On a patient lift, the attendant's hand lever works two brake links at once. Design the heart of that lever. Datum: its pivot, with 0° toward the hand.

- Pivot: a 12 mm journal, in a bought flanged plastic bush of 16 mm outside diameter and 8 mm length.
- Hand rod: 10 mm round steel, joined at 0°, starting 100 mm from the pivot.
- First link: an M8 screw through its rod end, 50 mm from the pivot at 0°.
- Second link: the same, 68 mm from the pivot at 36°.
- Both links run on the outer side of the part. Nothing may stand out on the inner side, where the bush's flange runs.
- The lever turns up to 29° each way. The hand gives 50 N at 208 mm; the links pull up to 310 N.
- It is in plain view and wiped often.
- One per lift, 150 a year.

Pivot, hand rod and both links lie in one plane, so this is a laser-cut plate. Its thickness is 8 mm, because that is the bush's length and also gives the M8 screws one diameter of thread. They screw straight into the plate, and no nut stands out on the inner side.

The loads are light. The most is 310 N at the first link, × 0.05 m or about 16 N m, so the outline follows the fittings:

- A 20 mm radius round the pivot leaves 12 mm of metal outside the reamed 16 mm bore.
- The nose narrows to 22 mm at 100 mm, enough to weld the 10 mm rod to its end.
- An 11 mm radius surrounds the second link's thread at 68 mm and 36°.
- A hollow with an 8 mm radius joins that lobe to the nose without a sharp inner corner.

S355 welds well to the rod. Both are chromed together after welding, to stand wiping.

CAD program (CadQuery, mm):

```python
"""Lever plate. x points along the hand rod."""

from math import acos, atan2, cos, degrees, dist, radians, sin
import cadquery as cq


def polar(radius, angle, about=(0, 0)):
    return about[0] + radius * cos(radians(angle)), about[1] + radius * sin(radians(angle))


def bearing_of(a, b):
    return degrees(atan2(b[1] - a[1], b[0] - a[0]))


LEVER_T = 8
LEVER_BORE = 16
LEVER_LOW_R = 68
LEVER_LOW = 176
LEVER_HIGH_R = 50
LEVER_HIGH = 140
LEVER_NOSE = 100
CRANK_END = 11
LINK_D = 8


def outline(circles):
    """The closed belt run anticlockwise round circles (x, y, r): r 0 is a corner, a negative r a hollow."""
    runs = []
    for a, b in zip(circles, circles[1:] + circles[:1]):
        side = bearing_of(a, b) - degrees(acos((a[2] - b[2]) / dist(a[:2], b[:2])))
        runs.append((polar(a[2], side, a), polar(b[2], side, b)))
    belt = cq.Workplane("XY").moveTo(*runs[0][0])
    for (_, end), (onward, _) in zip(runs, runs[1:] + runs[:1]):
        belt = belt.lineTo(*end)
        if dist(end, onward) > 1e-6:
            belt = belt.tangentArcPoint(onward, relative=False)
    return belt.close()


LEVER_JOINTS = [(LEVER_HIGH_R, 0), polar(LEVER_LOW_R, LEVER_LOW - LEVER_HIGH)]

result = (
    outline([
        (0, 0, 20),
        (LEVER_NOSE - 3, -8, 3),
        (LEVER_NOSE - 3, 8, 3),
        (*polar(LEVER_LOW_R + 4, (LEVER_LOW - LEVER_HIGH) / 2), -8),
        (*LEVER_JOINTS[1], CRANK_END),
    ])
    .extrude(LEVER_T)
    .faces(">Z")
    .workplane(origin=(0, 0, 0))
    .hole(LEVER_BORE)
    .pushPoints(LEVER_JOINTS)
    .hole(LINK_D)
)
```
